Where a robot's cable conduit leaves a slot in the painted turret and bends toward its first clamp, it can rub as the arm moves. Put something replaceable between conduit and paint.

The datum is the clamp's centre on the flat turret wall, with y pointing along the conduit, back toward the slot. The clamp block covers 80 × 60 mm (x by y) and is held by four M6 screws at x ±31, y ±14.5 mm, which pass through your part. One more thread, M5, is free at x 30, y 88. The slot's round end has a 24 mm radius about x 14, y 125, and must stay open. The conduit is 34 mm thick, and the loads are only rubbing and vibration. 200 a year, in a hall with splashed coolant.

A sheet trapped under the clamp block needs hardly any fixing of its own. It is 2 mm S235, hard enough for the conduit to slide on and cheap to renew. It is cut by laser and painted.

The lower part matches the block, 80 × 60 mm, so the clamp stands on it fully. Its four 6.6 mm holes share the clamp's screws. From there a tail that narrows to 60 mm, from x −20 to x 40, runs toward the slot and ends at y 100, about 1 mm short of the slot's edge, so the opening stays free. The conduit leaves the clamp over x −17 to 17, so the tail's long edge lies 3 mm outside it. A tail of only 36 mm on the screw's side would start at x 4: 21 mm of the conduit's width would pass over bare paint, with the long edge under it.

The tail reaches 70 mm beyond the block and could lift or rattle. One screw through a 5.5 mm hole near its end holds it flat. All outer corners are rounded to 4 mm, so that no point digs into the conduit.

CAD program (build123d, mm):

```python
"""Chafe plate."""

import math
from typing import NamedTuple
from build123d import *

class Holes(NamedTuple):
    """Equal holes in a face. kind: through, flat (a counterbore), reamed, blind (and reamed), way (blind, as drilled), tapped or tapped through."""
    face: Plane
    spots: list
    d: float
    depth: float
    kind: str = "through"
    fine: float = 0

    @property
    def pitch(self):
        return self.fine or PITCH[self.d]


class Seat(NamedTuple):
    """A machined bore with a lead-in; without depth, a spot face."""
    face: Plane
    d: float
    depth: float = 0
    lead: float = 0.8


def corners(length, width):
    return [(i * length / 2, j * width / 2) for i, j in ((1, 1), (-1, 1), (-1, -1), (1, -1))]


CENTRE = [(0, 0)]
PITCH = {3: 0.5, 4: 0.7, 5: 0.8, 6: 1, 8: 1.25, 10: 1.5, 12: 1.75, 16: 2}
CLEARANCE = {3: 3.4, 4: 4.5, 5: 5.5, 6: 6.6, 8: 9, 10: 11, 12: 13.5, 16: 17.5, 20: 22}
STOCK = 3  # on cast faces that are machined
SADDLE_PITCH = 62
SADDLE_SPACING = 29
CLAMP_SPOTS = corners(SADDLE_PITCH, SADDLE_SPACING)
CHAFE_SCREW = [(30, 88)]
CHAFE_PLATE, CHAFE_SHEET = [(-36, -26, 4), (36, -26, 4), (36, 96, 4), (-16, 96, 4), (-26, 36, -6), (-36, 26, 4)], 2  # the tail's long edge lies outside the conduit


def chamfered(outline):
    """A turned outline as (radius, height) points, its chamfers cut."""
    points = [Vector(p[0] / 2, p[1]) for p in outline]
    out = []
    for k, (p, given) in enumerate(zip(points, outline)):
        beside = (points[k - 1], points[(k + 1) % len(points)])
        out += [p + (q - p).normalized() * given[2] for q in beside] if len(given) > 2 else [p]
    return [(p.X, p.Y) for p in out]


def polygon(points, on=Plane.XY):
    return on * Face(Wire.make_polygon(points))


def turn(outline, on=Plane.XY, mode=Mode.ADD, arc=360):
    """Revolves a turned outline about the normal of a face."""
    section = polygon(chamfered(outline), Plane(on.origin, x_dir=on.x_dir, z_dir=-on.y_dir))
    revolve(section, Axis(on.origin, on.z_dir), arc, mode=mode)


def wrap(circles, on=Plane.XY, grow=0):
    """The face inside arcs of the circles and the tangents between them, anticlockwise."""
    circles = [(Vector(x, y), r + grow) for x, y, r in circles]
    tangents = []
    for (a, ra), (b, rb) in zip(circles, circles[1:] + circles[:1]):
        outward = (b - a).normalized().rotate(Axis.Z, -math.degrees(math.acos((ra - rb) / (b - a).length)))
        tangents.append((a + outward * ra, b + outward * rb))
    edges = []
    for (p, q), (following, _) in zip(tangents, tangents[1:] + tangents[:1]):
        edges += [Edge.make_line(p, q), Edge.make_tangent_arc(q, q - p, following)]
    return on * Face(Wire(edges))


def prism(circles, on, height, mode=Mode.ADD, grow=0):
    extrude(wrap(circles, on, grow), height, dir=on.z_dir, mode=mode)


def cutter(feature):
    d, depth = feature.d, feature.depth
    if isinstance(feature, Seat):
        mouth = d + 2 * feature.lead
        wall = [(d, STOCK + 2), (d, 0)] if not depth else [(mouth + 1, 0.5), (d, -feature.lead), (d, -depth)] if feature.lead else [(d, 0.5), (d, -depth)]
    elif feature.kind == "tapped":
        core, drilled = d - feature.pitch, depth + 2 * feature.pitch
        wall = [(d, 0.5), (d, -depth), (core, -depth), (core, -drilled)] + [(0, -drilled - 0.3 * core)] * (core <= 25)
    elif feature.kind in ("blind", "way"):
        wall = [(d, 0.5), (d, -depth), (0, -depth - (0.3 if feature.kind == "way" else 0.29) * d)]
    else:
        wall = [(d, 0.5), (d, -depth - 0.5 * (feature.kind != "flat"))]
    with BuildPart() as tool:
        turn([(0, wall[0][1]), *wall] + [(0, wall[-1][1])] * bool(wall[-1][0]))
    return tool.part


def machine(*features):
    """Cuts seats and holes."""
    tools = [(feature, cutter(feature)) for feature in features]
    add([feature.face.location * Pos(x, y) * tool for feature, tool in tools for x, y in (CENTRE if isinstance(feature, Seat) else feature.spots)], mode=Mode.SUBTRACT)


def plate(circles, thickness, *features):
    with BuildPart() as piece:
        prism(circles, Plane.XY, thickness)
        machine(*features)
    return piece.part


def through(spots, d, thickness):
    return Holes(Plane.XY.offset(thickness), spots, d, thickness)


result = plate(CHAFE_PLATE, CHAFE_SHEET, through(CLAMP_SPOTS, CLEARANCE[6], CHAFE_SHEET), through(CHAFE_SCREW, CLEARANCE[5], CHAFE_SHEET))
```
